A 12 V toy motor needs a bearing at each end of its rotor, the same piece for both: 200,000 a year.

The shaft is ground to 2.02 mm and turns at 6,000 rpm either way. Measured from the motor's front face, the bearings' middles are at +0.45 and -30.45 mm. Each sits in a drawn steel boss, 5.00 ± 0.018 mm in bore and 2.5 mm deep, with a 0.3 mm radius round its floor. The front boss has a 3 mm hole in its bottom; the rear one is closed. A plastic washer of 3.8 mm runs against the inner end.

A pinion outside the front bearing loads it with 10 N when the motor is stalled, and with about 2 N in normal running. Nobody will ever oil it, and it mustn't work loose in the boss.

No oiling for life points to a sintered bronze sleeve with its pores full of oil. The load is light: 10 N on 2 × 2.5 mm is 2 MPa at a stall, and about 0.4 MPa running. A ball bearing would cost more and gain nothing here.

The outside is 5.04 mm, held to ±0.0125. Against the boss's own scatter it is always between 0.01 and 0.07 mm tight. Both ends have a 0.3 mm chamfer outside, so it can go in either way round. That chamfer clears the 0.3 mm radius round the boss's floor. One of 0.15 mm wouldn't: the edge would start to catch 0.15 mm short of home, and 0.04 mm of it would have to be crushed to go further.

The bore is 2.05 mm, which gives the shaft 0.03 mm of play. Pressing in would close it, and reaming would smear the pores shut. So the bush is pressed in on a pin that sizes the bore. Its 2.5 mm length fills the boss.

The part in FreeCAD (millimetres):

```python
"""Motor bush. z = 0 is one of its own ends, not the motor's front face."""

import FreeCAD as App
import Part
from FreeCAD import Vector

BUSH_PRESS = 0.04  # the bush is so much over the boss's bore; it is pressed in on a sizing pin, which keeps its own bore
LEAD = 0.3  # clears the 0.3 radius round the boss's floor
MOTOR_BUSH_D, MOTOR_BUSH_BORE, MOTOR_BUSH_L = 5, 2.05, 2.5  # each is pressed home in its boss


def section(*corners):
    """A half section to revolve, from corners (radius, z)."""
    points = [Vector(r, 0, z) for r, z in corners]
    return Part.Face(Part.makePolygon(points + points[:1]))


def sleeve_section(bore, outside, length, lead=LEAD):
    """The half section of a sleeve from z = 0, with its outer edges chamfered."""
    r = outside / 2
    return section((bore / 2, 0), (r - lead, 0), (r, lead), (r, length - lead), (r - lead, length), (bore / 2, length))


bore = MOTOR_BUSH_BORE
outside = MOTOR_BUSH_D + BUSH_PRESS
length = MOTOR_BUSH_L

result = sleeve_section(bore, outside, length).revolve(Vector(0, 0, 0), Vector(0, 0, 1), 360)
Part.show(result)
```
